- Covers the cables that stand up through the lid of a forklift's battery tower.
- Datum: x from the centre, y from the bulkhead's back toward the forks, z from the floor.
- It sits on the lid, top at z = 1,404, over an opening of 480 × 320 mm centred at y = 200.
- Cables rise to about z = 1,425 near y = 220, stay that high to about y = 300 and need room to bend.
- In front, a console with a sponge seal presses against a flat face at y = -15, up to z = 1,435.
- A battery switch knob, 44 mm across, stands at x = 320, y = 256; a hand must turn it.
- The lid ends at y = 434. Two flat end pieces close the sides.
- No load but a hand leaning on it. 12 a year.

A single sheet with two bends makes front, top and back, and the separate flat ends spare it any corner forming. It is 2 mm S235, laser cut and folded, thick enough to weld to the lid and to lean on.

The width of 560 mm covers the 480 mm opening with 40 mm to spare on each side, and stops 18 mm short of the switch knob.

The front is upright at y = -15, which gives the console's seal a flat face well above z = 1,435. It rises to z = 1,535. From there the top slopes down to z = 1,430 at y = 420, where a short back edge meets the lid. Over the highest cables the underside falls from about z = 1,476 at y = 220 to 1,457 at y = 300, so the room above them shrinks from some 50 mm to some 32 mm.

The part in CadQuery (millimetres):

```python
"""Hood."""

import cadquery as cq

BULKHEAD_T = 15
FACE_Y = -BULKHEAD_T
TOWER_TOP = 1400
LID_T = 4
HOOD_HALF, HOOD_T, HOOD_FRONT, HOOD_BACK = 280, 2, (FACE_Y, 1535), (420, 1430)

HOOD_PATH = [(HOOD_FRONT[0], TOWER_TOP + LID_T), HOOD_FRONT, HOOD_BACK, (HOOD_BACK[0], TOWER_TOP + LID_T)]

hood = (
    cq.Workplane("YZ")
    .polyline(HOOD_PATH)
    .close()
    .extrude(HOOD_HALF, both=True)
    .edges("|X and (not <Z)")
    .fillet(5)
    .faces("<Z or |X")
    .shell(-HOOD_T)
)

result = hood
```
